Between its two cheeks this fork holds a robot's tilting hand, and it turns with the forearm's roll axis; from the wrist centre, x runs back along the roll axis and y along the tilt axis. It meets the roll reducer at x = 316 mm (nine M8 on an 84 mm circle, centred by the 66 mm collar of the input pinions' sleeve, which sits in a 58 mm bore in the neck), the tilt reducer at y = −84 mm (twelve M6 at 38 mm radius, six at 25 mm, and a 24 mm centring plug through the cheek), and a 100 mm bearing at y = 62 to 72 mm, while cross shafts at x = 140 and 255 mm run in 47 mm bearings from y = 53.4 mm, have oil-bathed mitre gears on the roll axis, and drive 15 mm belts to the tilt axis at y = 88.5 and 109 mm. Two eccentric rollers on M6 screws at x = 76 and 196 mm tighten the belts, ten M5 hold their cover, and an M10 gauge cartridge at x = 70 mm in the reducer's cheek finds the tilt's zero. The hand, a 151 mm drum with a 136 mm snout, tilts ±119° and must be stopped at 120° with 74 J; peak torques are 780 N m in roll and 610 N m in tilt, the air is dusty and wet, and 400 are needed a year.

One aluminium sand casting keeps these bearing and reducer seats in one piece, and cores form what a cutter reaches badly: the throat for the hand and the closed gear chamber in the neck.

The cheeks stand 146 mm apart, from y = −84 to 62 mm, as reducer and bearing ask. The reducer's screws go in from outside, with 20 mm of cheek under their heads. On the other cheek I cast an open case for the belts, with its floor at y = 76 mm, machined to 74 mm where bearing retainers and belt rollers sit, and its rim at 100 mm. The lower belt runs inside it, and the upper one under the cover.

Two bought buffers end the tilt, 115 mm out along the snout. Each gives 11.3 mm, so the force rises to 2 × 74 / 0.0113 = 13 kN. Their screws go into blind bosses, so no thread opens the oil chamber. Two plugs in one side of the neck fill it and, turned down by the roll axis, drain it.

The part in CadQuery (millimetres):

```python
"""Wrist fork."""

import math
import cadquery as cq

STOCK = 3  # machining stock on castings
DRAFT = math.tan(math.radians(1.5))
LEAD = 0.5  # lead-in chamfer
PITCH = {4: 0.7, 5: 0.8, 6: 1, 8: 1.25, 10: 1.5, 14: 1.5}
CLEAR = {6: 6.6}
SINK = {6: 11}
CARTRIDGE_D = 8
CARTRIDGE_M = 10
GAUGE_T = 8


def polar(r, angle, centre=(0, 0)):
    return centre[0] + r * math.cos(math.radians(angle)), centre[1] + r * math.sin(math.radians(angle))


def ring(d, count, start=0):
    return tuple(polar(d / 2, start + 360 * k / count) for k in range(count))


def level(z, x=0, y=0, out=1, turn=0):
    return cq.Plane((x, y, z), (*polar(1, turn), 0), (0, 0, out))


def side(y, x=0, z=0, out=1, turn=0):
    u, v = polar(1, turn)
    return cq.Plane((x, y, z), (u, 0, v), (0, out, 0))


def end(x, y=0, z=0, out=1, turn=0):
    return cq.Plane((x, y, z), (0, *polar(1, turn)), (out, 0, 0))


CLUSTERS = tuple(polar(38, 120 * k + a) for k in range(3) for a in (30, 50, 70, 90))
CHEEK_SCREWS = CLUSTERS + tuple(polar(25, 120 * k + a) for k in range(3) for a in (45, 75))
HOLLOW_OUT_HOLES, HOLLOW_PILOT = ring(84, 9, 20), 66
SMALL_PILOT = 24
NECK, NECK_R = 316, 75
FORK_ROWS = [(0, -74, 74, -88, 118, 7, 0), (100, -74, 74, -88, 118, 7, 0), (150, -74, 74, -86, 110, (6, 5), 0), (190, -74, 74, -80, 82, 3, 0),
             (222, -74, 74, -75, 75, 2.15, 0), (304, -73, 73, -73, 73, (2, 2), 0)]
GEAR_CHEEK, BELT_CHEEK, CHEEK_OUT = -84, 62, -118
THROAT = [(-110, -110), (165, -110), (92, 0, 30), (165, 110), (-110, 110)]
A5_CROSS = 255
A6_CROSS = 140
BELT_FLOOR = 74
BELT_RIM = 100
BELT_CASE, RIM_W = [(0, 0, 67), (A5_CROSS, 0, 54)], 14
COVER_SCREWS = (polar(61, 150), polar(61, 210), *((x, s * z) for x, z in ((4, 60.8), (95, 56.2), (190, 51.4)) for s in (-1, 1)), polar(48, 50, (A5_CROSS, 0)), polar(48, -50, (A5_CROSS, 0)))
ROLLER_POST = 24
ROLLER_THROW = 4
ROLLERS = {"A5": (192, 12.3), "A6": (72, 18.2)}
TENSIONERS = {axis: side(BELT_FLOOR, x + ROLLER_THROW, -off) for axis, (x, off) in ROLLERS.items()}
CAP_FACE, CAP_BORE, CAP_D = -79, 60, 76
SNOUT_R = 68
A5_STOP, BUMP_AT, BUMP_SIZE, BUMP_PLATE, BUMP_SCREWS, BUMP_WALL = 120, 115, (30, 50, 24), (30, 80, 4), ((0, -33), (0, 33)), 8
BUMP_STEPS = (25, 46, 0), (51, 28, 6)  # in the throat, for the buffer and to clear a gauge that stands out from the hand, at the buffer's full stroke: reach, half width, height over the seat
A5_BUFFERS = [cq.Plane((x, 0, s * z), (u, 0, s * w), (-w, 0, s * u)) for s in (-1, 1)
              for u, w, x, z in [(*polar(1, 180 - A5_STOP), *polar(SNOUT_R + BUMP_SIZE[2] + BUMP_PLATE[2], 90 - A5_STOP, polar(BUMP_AT, 180 - A5_STOP)))]]
SEAT_D = 47
LIP_D = 43
RETAINER_SCREWS = ring(64, 6)
FORK_PLUGS = [level(-71, x, out=-1) for x in (190, 250)]
A5_GAUGE = side(CHEEK_OUT + 2, 70, 0, -1)
JOURNAL = 53.4


def rounded(points):
    """The closed outline through (x, y) or (x, y, fillet) points."""
    face = cq.Face.makeFromWires(cq.Wire.makePolygon([cq.Vector(p[0], p[1], 0) for p in points], close=True))
    for x, y, size in (p for p in points if len(p) == 3):
        corner = min(face.Vertices(), key=lambda v: math.dist(v.toTuple(), (x, y, 0)))
        face = face.fillet2D(size, [corner])
    return face.outerWire()


def prism(outline, low, high, plane=level(0)):
    """An outline extruded from one height above the plane to another."""
    solid = cq.Solid.extrudeLinear(outline, [], cq.Vector(0, 0, high - low))
    return solid.moved(plane.location * cq.Location(cq.Vector(0, 0, low)))


def turned(profile, plane=level(0)):
    """A profile of (radius, height) or (radius, height, fillet) points, revolved about the plane's z."""
    solid = cq.Solid.revolve(rounded(profile), [], 360.0, cq.Vector(0, 0, 0), cq.Vector(0, 1, 0))
    return solid.moved(cq.Plane(plane.origin, plane.xDir, plane.yDir * -1).location)


def boss(plane, r, low, high, edge=0):
    """A round boss or core, r at its top, that widens downward by the draft."""
    return turned([(0, low), (r + (high - low) * DRAFT, low), (r, high, edge) if edge else (r, high), (0, high)], plane)


def hull(circles, inset=0):
    """The arcs and tangents that run anticlockwise round circles (x, y, r)."""
    circles = [(x, y, r - inset) for x, y, r in circles]
    legs = list(zip(circles, circles[1:] + circles[:1]))
    ways = [math.degrees(math.atan2(b[1] - a[1], b[0] - a[0]) - math.acos((a[2] - b[2]) / math.dist(a[:2], b[:2]))) for a, b in legs]
    edges = []
    for (a, b), before, way in zip(legs, ways[-1:] + ways, ways):
        sweep = (way - before) % 360
        edges.append(cq.Edge.makeThreePointArc(*[cq.Vector(*polar(a[2], before + sweep * f, a), 0) for f in (0, 0.5, 1)]))
        edges.append(cq.Edge.makeLine(cq.Vector(*polar(a[2], way, a), 0), cq.Vector(*polar(b[2], way, b), 0)))
    return cq.Wire.assembleEdges(edges)


def corners(x0, x1, y0, y1, r):
    return [(x0 + r, y0 + r, r), (x1 - r, y0 + r, r), (x1 - r, y1 - r, r), (x0 + r, y1 - r, r)]


def oblong(w, h, corner):
    return hull(corners(-w / 2, w / 2, -h / 2, h / 2, corner))


def across(circles, ys, widest, inset=0):
    """An outline in x and z through the given ys, drawn in on both sides of the widest."""
    return cq.Solid.makeLoft([hull(circles, inset + abs(y - widest) * DRAFT).moved(side(y, out=-1).location) for y in ys], True)


def section(x, y0, y1, z0, z1, n, mid, slope):
    """A cast cross-section at x, widest at mid. n, above and below: 2 an ellipse, 6 nearly square."""
    y, half, edges = (y0 + y1) / 2, (y1 - y0) / 2, []
    for high, power in zip((z1 - mid, z0 - mid), n):
        lean = min(slope * abs(high), 0.6 * half)
        turns = [k * math.pi / 400 for k in range(401)]
        rise = [abs(math.sin(t)) ** (2 / power) if 0 < k < 400 else 0 for k, t in enumerate(turns)]
        fine = [cq.Vector(x, y + (half - lean * r) * math.copysign(abs(math.cos(t)) ** (2 / power), math.cos(t)), mid + high * r) for t, r in zip(turns, rise)]
        run = [0]
        for a, b in zip(fine, fine[1:]):
            run.append(run[-1] + (b - a).Length)
        points = [fine[0]]
        for k in range(1, 12):
            s = run[-1] * k / 12
            i = sum(d <= s for d in run) - 1
            points.append(fine[i] + (fine[i + 1] - fine[i]) * ((s - run[i]) / (run[i + 1] - run[i])))
        points.append(fine[-1])
        ways = [cq.Vector(0, -lean, way * high).normalized() * (run[-1] / 12) for way in (1, -1)]
        edges.append(cq.Edge.makeSpline(points, ways, parameters=list(range(13)), scale=False))
    return cq.Wire.assembleEdges(edges)


def even(rows, count=20):
    """Rows at even steps, on curves through the given ones."""
    flat = [(*r[:5], *(r[5] if isinstance(r[5], tuple) else (r[5], r[5])), r[6]) for r in rows]
    steps = [math.hypot(b[0] - a[0], max(abs(v - u) for u, v in zip(a[1:5], b[1:5]))) for a, b in zip(flat, flat[1:])]
    rates = [[(v - u) / h for u, v in zip(a, b)] for a, b, h in zip(flat, flat[1:], steps)]
    slopes = [rates[0], *([2 * p * q / (p + q) if p * q > 0 else 0 for p, q in zip(a, b)] for a, b in zip(rates, rates[1:])), rates[-1]]
    out = []
    for i in range(count):
        s, k = i * sum(steps) / (count - 1), 0
        while k < len(steps) - 1 and s > steps[k]:
            s, k = s - steps[k], k + 1
        t, h = s / steps[k], steps[k]
        r = [(1 + 2 * t) * (1 - t) ** 2 * a + t * (1 - t) ** 2 * h * p + t * t * (3 - 2 * t) * b + t * t * (t - 1) * h * q for a, b, p, q in zip(flat[k], flat[k + 1], slopes[k], slopes[k + 1])]
        out.append((*r[:5], (r[5], r[6]), r[7]))
    return out


def body(rows):
    """A smooth solid along x through rows (x, z low, z high, -y far, -y near, fullness, parting)."""
    return cq.Solid.makeLoft([section(*r, 1.5 * DRAFT).moved(side(0, out=-1).location) for r in even(rows)])


def gable(x, reach=600):
    """All that lies beyond x, with the draft of a face that crosses the parting at y = 0."""
    points = [(x, 0), (x - reach * DRAFT, reach), (x + reach, reach), (x + reach, -reach), (x - reach * DRAFT, -reach)]
    return prism(rounded(points), -reach, reach)


CORNER = 10.5  # left by a 20 mm end mill
POINT = math.tan(math.radians(20))  # a 140 degree drill


def tap_drill(m, depth):
    return round(m - PITCH[m], 2), depth + 2 * PITCH[m]


def cutter(kind, size, deep):
    """The solid that one feature takes away, about the origin."""
    if kind == "flat":
        return prism(oblong(*size, CORNER), 0, deep)
    r = size / 2
    if kind in ("face", "sink"):
        return cq.Solid.makeCylinder(r, deep)
    if kind == "bore":
        return cq.Solid.makeCylinder(r, deep, cq.Vector(0, 0, -deep))
    if kind == "seat":
        return turned([(0, -deep), (r, -deep), (r, -LEAD), (r + LEAD, 0), (0, 0)])
    if kind == "tap":
        core, drilled = tap_drill(size, deep)
        return turned([(0, -drilled - POINT * core / 2), (core / 2, -drilled), (core / 2, -deep), (r, -deep), (r, 0), (0, 0)])
    return turned([(0, -deep - POINT * r), (r, -deep), (r, 0), (0, 0)])


def on(plane, spots=((0, 0),)):
    return [plane.location * cq.Location(cq.Vector(u, v, 0)) for u, v in spots]


def machine(part, cuts):
    """Takes the features (name, kind, plane, size, depth, spots) out of the part."""
    tools = [cutter(kind, size, depth).moved(at) for _, kind, plane, size, depth, *spots in cuts for at in on(plane, *spots)]
    return cq.Workplane(obj=part.val().cut(*tools))


def fork_skin():
    """A round neck that flows into two cheeks, with the belt case along one of them."""
    fork = cq.Workplane(obj=body(FORK_ROWS))
    upper = cq.Solid.makeBox(200, 400, 200, cq.Vector(-100, -200, 0))
    tip = fork.faces("<X").val().intersect(upper).Faces()[0]
    return (
        fork.union(cq.Solid.revolve(tip, 180.0, cq.Vector(0, 0, 0), cq.Vector(0, -1, 0)))
        .union(turned([(0, -22), (68, -22), (NECK_R, -15), (NECK_R, 10), (0, 10)], end(NECK, turn=90)).cut(gable(NECK + STOCK + 1)))
        .union(across(BELT_CASE, (1, BELT_RIM + STOCK), 1, -BELT_RIM * DRAFT))
        .cut(across(BELT_CASE, (BELT_FLOOR + 2, BELT_RIM + 10), BELT_RIM + 10, RIM_W - 2))
        .union(boss(side(CAP_FACE, A5_CROSS, 0, -1), CAP_D / 2 + 4, -70, STOCK))
    )


def fork_rooms():
    """The throat between the cheeks, and the gear chamber in the neck."""
    throat = cq.Workplane(obj=prism(rounded(THROAT), 0, BELT_CHEEK - GEAR_CHEEK + 2, side(BELT_CHEEK, out=-1)))
    for s in (-1, 1):  # the belt cheek is bevelled where the snout passes it
        throat = throat.union(prism(rounded([(BELT_CHEEK + y, s * z) for y, z in ((-5, 49), (15, 85), (-5, 85))]), 0, 218, end(-100)))
    for seat in A5_BUFFERS:
        for reach, half, high in BUMP_STEPS:
            throat = throat.union(prism(hull(corners(-reach, 40, -half, half, 4)), high, 40, seat))
    throat = throat.cut(boss(side(GEAR_CHEEK), 46, -5, 2))

    chamber = cq.Workplane(obj=turned([(0, 114), (20, 114), (58, 141, 10), (58, 284, 10), (26, 284), (26, NECK + 45), (0, NECK + 46)], end(0)))
    chamber = chamber.cut(cq.Workplane("XY").box(400, 100, 200, centered=(False, False, True)).translate((0, 45, 0)))
    walls, bosses = [], []
    for seat in A5_BUFFERS:  # the wall behind each step, and bosses that keep its threads blind
        behind = cq.Plane(seat.location * side(70, out=-1).location)
        buffer_wall, gauge_wall = [
            prism(hull(corners(-reach - BUMP_WALL, 60 + high, high - BUMP_WALL, 40 + high, BUMP_WALL)), 0, 140, behind)
            for reach, _, high in BUMP_STEPS
        ]
        walls.append(buffer_wall.fuse(gauge_wall))
        bosses += [boss(cq.Plane(seat.location * level(0, *spot, -1).location), 10, 0, 23, 4) for spot in BUMP_SCREWS]
    chamber = cq.Workplane(obj=chamber.val().cut(*walls))
    for post in bosses:
        chamber = chamber.cut(post)
    chamber = chamber.union(boss(side(CAP_FACE, A5_CROSS, 0, -1), CAP_BORE / 2 - STOCK - 2, -60, 40))
    return throat, chamber


FORK_JIG = [
    *[("A5 buffer threads", "tap", plane, 6, 14, BUMP_SCREWS) for plane in A5_BUFFERS],
    *[("tensioner thread", "tap", plane, 6, 14) for plane in TENSIONERS.values()],
    ("cartridge guide", "ream", A5_GAUGE, CARTRIDGE_D, 32),
    ("cartridge thread", "tap", A5_GAUGE, CARTRIDGE_M, GAUGE_T + 3),
]
FORK_CUTS = [
    ("A4 carrier face", "face", end(NECK), 2 * NECK_R + 6, STOCK + 3),
    ("sleeve collar seat", "seat", end(NECK), HOLLOW_PILOT, 4),
    ("sleeve seat", "seat", end(NECK - 4), 58, 30),
    ("A4 carrier threads", "tap", end(NECK), 8, 16, HOLLOW_OUT_HOLES),
    ("belt case rim", "flat", side(BELT_RIM, 121), (390, 146), STOCK + 1),
    ("cover threads", "tap", side(BELT_RIM), 5, 12, COVER_SCREWS),
    ("trunnion recess", "face", side(BELT_FLOOR), 106, 3),
    ("support bearing seat", "seat", side(BELT_FLOOR), 100, 14),
    *[c for x in (A5_CROSS, A6_CROSS) for c in (
        ("retainer face", "face", side(BELT_FLOOR, x), 76, 3),
        ("gear way", "bore", side(BELT_FLOOR, x), LIP_D, 56),
        ("cross shaft bearing seat", "seat", side(BELT_FLOOR, x), SEAT_D, BELT_FLOOR - JOURNAL),
        ("retainer threads", "tap", side(BELT_FLOOR, x), 4, 10, RETAINER_SCREWS))],
    *[("tensioner pad", "face", at, ROLLER_POST + 2 * ROLLER_THROW + 2, 3) for at in TENSIONERS.values()],
    ("cap face", "face", side(CAP_FACE, A5_CROSS, 0, -1), CAP_D + 12, STOCK + 1),
    ("cap seat", "seat", side(CAP_FACE, A5_CROSS, 0, -1), CAP_BORE, 12),
    ("cheek recess", "face", side(CHEEK_OUT + 4, out=-1), 104, 6),
    ("A5 carrier screw seats", "sink", side(GEAR_CHEEK - 20, out=-1), SINK[6], 11, CHEEK_SCREWS),
    ("A5 carrier screws", "drill", side(GEAR_CHEEK - 20, out=-1), CLEAR[6], 24, CHEEK_SCREWS),
    ("centring plug hole", "ream", side(CHEEK_OUT + 4, out=-1), SMALL_PILOT, 35),
    ("cartridge seat", "sink", A5_GAUGE, 20, 3),
    *[c for at in FORK_PLUGS for c in (("oil plug seat", "sink", at, 22, 4), ("oil port", "tap", at, 14, 18))],
    ("A5 carrier face", "flat", level(47, 0, GEAR_CHEEK + 11, -1), (120, 22), 96),
]

fork = fork_skin()
for room in fork_rooms():
    fork = fork.cut(room)

result = machine(fork, FORK_CUTS + FORK_JIG)
```
